- A vertical lead screw hangs in a ball bearing, 6 x 19 x 6, at the top of a robot's lift. When the gripper presses down on a table the screw is pushed up; this part must keep the bearing in its seat.
- Seat: in an aluminium block, open at the top, with the bearing flush with the block's top face.
- Block's top face: 34 mm one way; the other way it ends 15 mm from the screw's axis on one side and runs on past 30 mm on the other.
- Threads in it: two M3, at (10, −10.5) and (−10, 10.5) from the axis.
- A lock nut turns with the screw just above the bearing: 10 mm across flats.
- Only the bearing's outer ring, from 15.4 mm outward, may be touched.
- Thrust: 150 N upward at most.
- 60 a year.

The hole decides this part. It must clear a turning nut that is 11.5 mm over its corners, keep off the inner ring, and still overlap the outer one. At 16 mm it does all three, with 1.5 mm of overlap all round.

The outline, 30 x 32 mm with 3 mm corners, stays within the block's face. Two 3.4 mm holes match the threads.

Thickness follows from the thrust. Each half of the ring carries 75 N, about 9 mm inside its screw, so the section through the hole bends with 675 N mm. It has 25 mm of metal: 675 / (25 x 1.6² / 6) = 63 MPa, a third of the yield of 5052-H32. So 1.6 mm sheet is enough.

It is laser-cut flat and tumbled. Nothing needs machining, because bearing and block are flush.

The part in build123d (millimetres):

```python
"""Lift bearing cap."""

from build123d import *

T = 1.6
CLEAR = {2: 2.4, 3: 3.4, 4: 4.5, 5: 5.5, 6: 6.6}
HANGER_BORE, BEARING_CAP, BEARING_CAP_HOLE = 16, (30, 32), (10, 10.5)  # the cap takes the thrust when the gripper presses down
LEFT, RIGHT, FRONT, BACK, UP, DOWN = (Vector(*v) for v in ((1, 0, 0), (-1, 0, 0), (0, -1, 0), (0, 1, 0), (0, 0, 1), (0, 0, -1)))
CUT = Mode.SUBTRACT
BASED = (Align.CENTER, Align.CENTER, Align.MIN)


def outline(*corners):
    """A polygon; a third number rounds that corner."""
    with BuildSketch() as flat:
        turn = sum(a[0] * b[1] - a[1] * b[0] for a, b in zip(corners, corners[1:] + corners[:1]))
        Polygon(*[c[:2] for c in (corners if turn > 0 else corners[::-1])], align=None)
        for x, y, radius in (c for c in corners if len(c) == 3):
            fillet(flat.vertices().sort_by_distance((x, y, 0))[0], radius)
    return flat.sketch


def oblong(u0, u1, v0, v1, radius=0):
    return outline(*[(u, v, radius) if radius else (u, v) for u, v in ((u0, v0), (u1, v0), (u1, v1), (u0, v1))])


def slab(sketch, axis, start, end, mode=Mode.ADD):
    """Extrudes a sketch between two places on an axis; the sketch's axes are the other two, in order."""
    plane, way = {"x": (Plane.YZ.offset(start), LEFT), "y": (Plane.XZ.offset(-start), BACK), "z": (Plane.XY.offset(start), UP)}[axis]
    extrude(plane * sketch, abs(end - start), way if end > start else -way, mode=mode)


def rods(seats, d, start, end, mode=Mode.ADD):
    """A cylinder on the axis of each seat."""
    with Locations(*[at * Pos(0, 0, min(start, end)) for at in seats]):
        Cylinder(d / 2, abs(end - start), align=BASED, mode=mode)


def holes(seats, d, depth=8):
    rods(seats, d, 0.5, -depth, CUT)


def seat(x, y, z, out=UP):
    """Where a screw's head or a fitting sits, with its z pointing out of the work."""
    level = UP.cross(out) if abs(out.Z) < 0.99 else LEFT
    return Location(Plane((x, y, z), level, out))


HERE = [Location()]
BEARING_CAP_SCREWS = [seat(s * BEARING_CAP_HOLE[0], -s * BEARING_CAP_HOLE[1], T) for s in (1, -1)]

with BuildPart() as cap:
    slab(oblong(-BEARING_CAP[0] / 2, BEARING_CAP[0] / 2, -BEARING_CAP[1] / 2, BEARING_CAP[1] / 2, 3), "z", 0, T)
    rods(HERE, HANGER_BORE, 0, T, CUT)
    holes(BEARING_CAP_SCREWS, CLEAR[3])

result = cap.part
```
